A push rod tilts the carrier of a dish-pointing rig through a ball joint, and this bracket holds that joint's socket on the carrier. From the carrier's flat face, the ball's centre stands 23 mm up, over a pin head 14 mm across and 1.5 mm high that lies on the face and must be held down; around it are four M4 threads, 20 mm apart along the carrier and 13 mm across, and the carrier ends 18 mm behind the pin. The socket is a 22 mm cylinder, 10 mm long, lying along the carrier with a 27 mm flange at its front; it must be gripped firmly yet come out for service, while the rod pulls it backwards with 420 N. Four are made a year.

The socket has to be gripped and released, so the eye is a slit clamp: bored 22.02 mm, 10 mm thick, cut by a 1 mm slit and closed by one M4 screw through ears beside it. The rod's pull lands on the socket's flange in front of the eye, so the clamp only stops it from turning or creeping.

The lug is milled from 6061. Where the eye meets the foot it is 34 mm wide, and 420 N × 19 mm gives 7,980 / 567 = 14 MPa. A thickness of 10 mm also leaves 1.5 mm between the eye and the heads of the foot's M4 screws.

The foot is 34 × 26 × 4 mm, so it ends 1 mm short of the carrier's edge. A recess 1.46 mm deep in its underside presses on the 1.5 mm pin head, so the same four screws hold the pin. The slit is cut last, so the eye is bored while still stiff.

CAD program (CadQuery, mm):

```python
"""Lug."""

import cadquery as cq

LUG_RADIUS = 80
SLIP = 0.02  # a pilot or spigot under its bore
PITCH = {2.5: 0.45, 3: 0.5, 4: 0.7, 5: 0.8, 6: 1, 16: 2}  # ISO 261 coarse
CLEAR = {2.5: 2.9, 3: 3.4, 4: 4.5, 5: 5.5, 6: 6.6, 8: 9}  # ISO 273 medium
PIN_HEAD_D = 14
PIN_HEAD_T = 1.5
NIP = 0.04
RECESS_D, RECESS_DEPTH = PIN_HEAD_D + 0.1, PIN_HEAD_T - NIP
CARRIER_FLAT = 57
PLATE_L, PLATE_W, PLATE_T, PLATE_R, PLATE_PITCH = 34, 26, 4, 5, (20, 13)
LUG_T, LUG_R, LUG_EAR, LUG_EAR_T, LUG_SCREW_Y, LUG_FILLET = 10, 13, 21, 6, 17, 3.5
LUG_H = LUG_RADIUS - CARRIER_FLAT
LUG_SLIT = 1
LUG_TAP = 12
SOCKET_D = 22


def tapped(d, depth):
    """A blind tapped hole, drilled three pitches deeper than its thread."""
    pitch = PITCH[d]
    drill = cq.Workplane("XY").circle((d - pitch) / 2).extrude(-(depth + 3 * pitch))
    return cq.Workplane("XY").circle(d / 2).extrude(-depth).union(drill)


sole = (
    cq.Workplane("XY")
    .box(PLATE_L, PLATE_W, PLATE_T, centered=(True, True, False))
    .edges("|Z")
    .fillet(PLATE_R)
    .union(cq.Workplane("XY").box(LUG_T, LUG_EAR, PLATE_T, centered=(True, False, False)))
    .edges("|Z")
    .edges(
        cq.selectors.BoxSelector(
            (-LUG_T / 2 - 0.1, PLATE_W / 2 - 0.1, 0),
            (LUG_T / 2 + 0.1, PLATE_W / 2 + 0.1, PLATE_T),
        )
    )
    .fillet(LUG_FILLET)
)

shoulder = (LUG_R**2 - LUG_EAR_T**2) ** 0.5  # where the ear's top meets the round
eye = (
    cq.Workplane("YZ")
    .moveTo(-LUG_R, 0)
    .lineTo(LUG_EAR, 0)
    .lineTo(LUG_EAR, LUG_H + LUG_EAR_T)
    .lineTo(shoulder, LUG_H + LUG_EAR_T)
    .threePointArc((0, LUG_H + LUG_R), (-LUG_R, LUG_H))
    .close()
    .extrude(LUG_T / 2, both=True)
    .edges("|X")
    .edges(cq.selectors.NearestToPointSelector((0, shoulder, LUG_H + LUG_EAR_T)))
    .fillet(LUG_FILLET)
)
slit = (
    cq.Workplane("XY")
    .box(LUG_T, 2 * LUG_EAR, LUG_SLIT, centered=(True, False, True))
    .translate((0, 0, LUG_H))
)

socket = (
    cq.Workplane(cq.Plane(origin=(LUG_T / 2, 0, LUG_H), xDir=(0, 0, 1), normal=(1, 0, 0)))
    .circle(SOCKET_D / 2 + SLIP / 2)
    .extrude(-LUG_T)
)
plate_holes = cq.Workplane("XY").rarray(*PLATE_PITCH, 2, 2).circle(CLEAR[4] / 2).extrude(PLATE_T)
screw = (
    cq.Workplane("XY")
    .circle(CLEAR[4] / 2)
    .extrude(LUG_EAR_T)
    .union(tapped(4, LUG_TAP))
    .translate((0, LUG_SCREW_Y, LUG_H))
)
recess = cq.Workplane("XY").circle(RECESS_D / 2).extrude(RECESS_DEPTH)

result = (
    sole.union(eye.cut(slit))
    .cut(socket)
    .cut(plate_holes)
    .cut(screw)
    .cut(recess)
)
```
